Lower housing of a benchtop incubator shaker: it carries the cabinet and encloses the belt drive. 400 a year. Datum: centre of its underside, x right, y rearward, z up.
- Side mouldings meet it at x ±220: M5 screws at y ±250, z 30 and 70.
- The drive stands on eight M8 posts at x ±175, y ±80 and ±235. Rubber feet with M8 studs go under the outer four; removing a foot must not free the drive.
- At z 95, M4 threads for the door's stop (y −269; x −147, −40, 58, 150) and hinge (y −270; x 185, 204).
- Front, y −288: 26 mm grommet hole for the drain at x 0, z 34. Back, y 288: M12 cable gland at x −185, z 60; rear wall's M4 screws at x ±200, z 87.
- From below, a 144 mm pulley at (0, −33) and screws at (−102, 258) and (−22, 258) must be reachable. The cover's M4 threads: x −123 and 93; y −90, 80, 250.
- Wiped with detergent; earthed.

The pan joins the sides, drive, door and rear wall, so I make it one folded box: 2 mm DC01, laser cut, bent at one inside radius of 2 mm and powder coated against detergent.

The front wall turns inwards by 34 mm at the top. This sill gives the door's stop and hinge a flat seat at z 95.

An M4 thread cut in 2 mm sheet would have only 2 / 0.7 = 2.9 turns. The threads in sill and floor are therefore clinch nuts in 5.4 mm holes.

All eight posts have 9 mm holes. The outer four pass the feet's studs. The inner four take screws of their own, which hold the drive when a foot is off.

The floor opening is 200 × 388 mm. It clears the pulley by 9 mm at the front and takes in both tension screws. Small reliefs free the corners for bending, and the outer edges are broken by 0.3 mm for the hands. The rim of the floor opening is broken by 0.3 mm too, on both faces: the laser leaves it sharp, and a hand reaches through it to the belt and the tension screws. Two 4 mm holes in the back take earth studs. Clinch nuts and studs are pressed into the bare steel, and their threads and the earth lugs' seats masked, before the pan is coated: powder would narrow the holes and insulate the earth.

The part in build123d (millimetres):

```python
"""Base pan. z = 0 is its underside; the heights among the constants count from the bench, FOOT_H lower."""

from build123d import *

DEPTH = 576
FOOT_H = 10
HALF = 220  # half of the pan's width
FRONT, BACK = -DEPTH / 2, DEPTH / 2
SILL_Z = 105
SHEET = 2
EDGE_BREAK = 0.3  # on the cut edges of the outer outline and of the floor opening
CLINCH = {4: 5.4, 5: 6.4}  # holes for self-clinching nuts
PAN_BOLTS = [(y, z) for y in (-250, 250) for z in (40, 80)]
REAR_LAP = 16
PAN_EARTHS = [(-205, 50), (-150, 85)]
LAP_BOLTS = [(x, SILL_Z - REAR_LAP / 2) for x in (-200, 200)]
SILL_W, FEET = 34, [(x, y) for x in (-175, 175) for y in (-235, 235)]  # feet
ANCHORS = [(x, y) for x in (-175, 175) for y in (-80, 80)]  # posts that are screwed to the pan, so that no foot holds the drive
HATCH_AT, HATCH, HATCH_LAP = (-15, 80), (200, 388), (16, 8)  # opening under belt, pulleys and tension screws
HATCH_BOLTS = [(s * (HATCH[0] + HATCH_LAP[0]) / 2, y) for s in (-1, 1) for y in (-170, 0, 170)]
TUB_T = 3
SUMP_Z = 36
DRAIN_BORE = 10
DRAIN_Z, DRAIN_HOLE = SUMP_Z + TUB_T + DRAIN_BORE / 2, 26  # the drain's bore is flush with the floor of the sump in the drip tray, which hangs in the pan
GLAND_X = -185
GLAND_Z = (70, 592)
GLAND_HOLE = 12.4
PIVOT = (HALF, -295)
SILL_BOLTS = [(x, -269) for x in (-147, -40, 58, 150)]
HINGE_BOLTS = [(-35, 25), (-16, 25)]
UP = (0, 0, 1)
DOWN = (0, 0, -1)
RIGHT = (1, 0, 0)
FORE = (0, -1, 0)
AFT = (0, 1, 0)
STANDING = (Align.CENTER, Align.CENTER, Align.MIN)


def on(point, way=UP):
    """A place at point whose z axis points along way."""
    return Location(Plane(point, z_dir=way))


def drill(points, d, depth, way=UP):
    """Holes in the part being built, from each point along way."""
    with Locations(*[on(p, way) for p in points]):
        Cylinder(d / 2, depth, align=STANDING, mode=Mode.SUBTRACT)


def block(x, y, z, mode=Mode.ADD):
    """A box between the given limits, in the part being built."""
    with Locations((sum(x) / 2, sum(y) / 2, sum(z) / 2)):
        Box(abs(x[1] - x[0]), abs(y[1] - y[0]), abs(z[1] - z[0]), mode=mode)


def folded(plane, points, t, width):
    """Sheet of thickness t along a middle line in plane, bent at an inside radius of t."""
    with BuildPart() as strip:
        with BuildSketch(plane):
            with BuildLine():
                FilletPolyline(*points, radius=1.5 * t)
            trace(line_width=t)
        extrude(amount=width / 2, both=True)
    return strip.part


def hinge_screws():
    return [(PIVOT[0] + x, PIVOT[1] + y) for x, y in HINGE_BOLTS]


def hatch_screws():
    return [(HATCH_AT[0] + x, HATCH_AT[1] + y) for x, y in HATCH_BOLTS]


def pan_blank():
    m, top = SHEET / 2, SILL_Z - FOOT_H
    with BuildPart() as walls:
        add(folded(Plane.XZ, [(m - HALF, top), (m - HALF, m), (HALF - m, m), (HALF - m, top)], SHEET, DEPTH - 12))
        block((-HALF, HALF), (FRONT, FRONT + SILL_W + 1), (top - 6, top), Mode.SUBTRACT)  # room for the sill
    with BuildPart() as pan:
        add(folded(Plane.YZ, [(FRONT + SILL_W, top - m), (FRONT + m, top - m), (FRONT + m, m), (BACK - m, m), (BACK - m, top)], SHEET, 2 * HALF))
        for s in (-1, 1):  # corner reliefs
            block((s * (HALF - 6), s * HALF), (FRONT, BACK), (0, 6), Mode.SUBTRACT)
        add(walls.part)
        with BuildSketch(), Locations(HATCH_AT):
            RectangleRounded(*HATCH, 10)
        extrude(amount=SHEET, mode=Mode.SUBTRACT)
        drill(FEET + ANCHORS, 9, SHEET)
        drill(hatch_screws(), CLINCH[4], SHEET)
        drill([(-HALF, y, z - FOOT_H) for y, z in PAN_BOLTS], 6, 2 * HALF, RIGHT)
        drill([(0, FRONT, DRAIN_Z - FOOT_H)], DRAIN_HOLE, SHEET, AFT)
        drill([(GLAND_X, BACK, GLAND_Z[0] - FOOT_H)], GLAND_HOLE, SHEET, FORE)
        drill([(x, y, top) for x, y in hinge_screws() + SILL_BOLTS], CLINCH[4], SHEET, DOWN)
        drill([(x, BACK, z - FOOT_H) for x, z in PAN_EARTHS], 4, SHEET, FORE)
        drill([(x, BACK, z - FOOT_H) for x, z in LAP_BOLTS], 5, SHEET, FORE)
    return pan.part


blank = pan_blank()
t = SHEET

skins = [f for f in blank.faces() if 2 * f.area > t * sum(e.length for e in f.edges())]
borders = [e for f in skins for e in f.outer_wire().edges()]
cut = [e for e in borders if borders.count(e) == 1]
rims = sorted([w for f in skins for w in f.inner_wires()], key=lambda w: w.length)[-2:]  # the floor opening's, on both faces
outlines = Compound([*Wire.combine(cut).sort_by(SortBy.LENGTH)[-2:], *rims])
with BuildPart() as sheet:
    add(blank)
    chamfer([e for e in sheet.edges() if outlines.distance_to(e @ 0.5) < 0.01], EDGE_BREAK)

result = sheet.part
```
